Background: a small serving table turns at 5 rpm over a sealed drum, driven from below by a bevel gear. This part joins the two.

Requirements, with heights in mm above the floor plate:

- Plain bearing from 0 to 16.7, bore 8.05, with a recess below, 12 across and 2.5 deep. The part goes in from below, before the block is screwed down.
- Bevel wheel, 8 bore, from 16.8 to 28.3, resting on the bearing. It has an M4 set screw at 24.8 and must come off for repair.
- Lip seal for an 8 mm shaft, from 30.3 to 34.3.
- The table has a blind socket, 8.05 across, whose floor rests on this part at 43.8. It is driven by a 3 mm cross pin at 40.
- Lifting the table off must not draw this part out.
- Torque up to 0.4 N m; table and balls weigh about 2.3 N.
- Vinegar above the seal. 300 a year.

Bearing, wheel, seal and socket all ask for 8 mm, so the spindle is one plain diameter of 7.98 from the head up. At 0.4 N m that carries only 4 MPa in torsion. 303 stands the vinegar and turns well.

A head, 11 across and 2 high, sits in the recess under the bearing, 0.4 above the floor plate. If the table sticks and is pulled, the head meets the recess after 0.1 and holds the spindle down. In use the weight rests on the bevel wheel, not on the head.

A flat, 6 long and 0.5 deep, lies under the set screw. The screw can't slip round on it, and the burr that it raises stays below the round, so the wheel still slides off.

The total length is 43.4, which puts the tip at 43.8 under the table's socket. The 3 mm cross hole is 39.6 above the head's underside.

The model, in build123d:

```python
"""Table spindle. Its origin is the middle of the head's underside, 0.4 above the floor plate; the constants ending in _Z are heights above the bench, which lies 6.2 below the plate's top."""

from build123d import *

FOOT_H = 5
TABLE_T = 8
TABLE_Z = 52
TABLE_HUB_H = 3
TABLE_SOCKET = 9
CROSS_DEPTH = 7
SHEET = 1.2
FLOOR_Z = FOOT_H + SHEET
HUB_D = 20
PIN_D = 3
SHAFT_D = 8
SEAT_PLAY = 0.02
SEAT_RAMP = 0.4
TRANSFER_Z = 16.5
BEVEL_WHEEL_SCREW = 14.5
FLAT_L, FLAT_DEPTH = 6, 0.5  # under the set screw
SPINDLE_Z, SPINDLE_HEAD_D, SPINDLE_HEAD_H = FLOOR_Z + 0.4, 11, 2
TABLE_HUB_Z = TABLE_Z - TABLE_T - TABLE_HUB_H
SPINDLE_TOP, TABLE_PIN_Z = TABLE_HUB_Z + TABLE_SOCKET, TABLE_HUB_Z + CROSS_DEPTH - 1.8


def rounded(corners):
    """A polygon of (x, y) or (x, y, radius) corners."""
    with BuildSketch() as outline:
        with BuildLine():
            Polyline([c[:2] for c in corners], close=True)
        make_face()
        for x, y, radius in (c for c in corners if len(c) == 3):
            fillet(outline.vertices().sort_by_distance((x, y, 0))[0], radius)
    face = outline.sketch.face()
    return Sketch([face if face.normal_at().Z > 0 else -face])


def section(profile):
    """The half section of a turned piece from its (radius, z) corners."""
    return Plane.XZ * rounded(profile)


def stepped(*steps, start=0, bore=0, edge=0.4):
    """The (radius, z) corners of a turned piece from its (diameter, end z) steps, with both ends and the bore chamfered and a ramp up to each seat."""
    corners, z = [], start
    for k, (d, end) in enumerate(steps):
        lead_in = lambda other: SEAT_RAMP * any(0 < size - d < 0.3 for size, _ in other)
        corners, z = corners + [(d / 2, z + lead_in(steps[:k][-1:])), (d / 2, end - lead_in(steps[k + 1:k + 2]))], end
    (r0, z0), (r1, z1) = corners[0], corners[-1]
    outside = [(r0 - edge, z0), (r0, z0 + edge), *corners[1:-1], (r1, z1 - edge), (r1 - edge, z1)]
    r = bore / 2
    return [(r + edge, z0), *outside, (r + edge, z1), (r, z1 - edge), (r, z0 + edge)] if bore else [(0, z0), *outside, (0, z1)]


def turned(profile, cross_holes=()):
    """A turned piece with (diameter, z) holes across it along y."""
    with BuildPart() as piece:
        revolve(section(profile), Axis.Z)
        for d, z in cross_holes:
            with Locations((0, 0, z)):
                Cylinder(d / 2, 2 * HUB_D, rotation=(90, 0, 0), mode=Mode.SUBTRACT)
    return piece.part


SLIP_D = SHAFT_D - SEAT_PLAY
SPINDLE = stepped((SPINDLE_HEAD_D, SPINDLE_HEAD_H), (SLIP_D, SPINDLE_TOP - SPINDLE_Z))
SPINDLE_HOLES = [(PIN_D, TABLE_PIN_Z - SPINDLE_Z)]
SPINDLE_FLAT = (SHAFT_D / 2 - FLAT_DEPTH, TRANSFER_Z + BEVEL_WHEEL_SCREW - SPINDLE_Z)
profile = SPINDLE
cross_holes = SPINDLE_HOLES
flat = SPINDLE_FLAT

with BuildPart() as shaft:
    add(turned(profile, cross_holes))
    with Locations((0, -flat[0], flat[1])):
        Box(SHAFT_D, SHAFT_D, FLAT_L, align=(Align.CENTER, Align.MAX, Align.CENTER), mode=Mode.SUBTRACT)

result = shaft.part
```
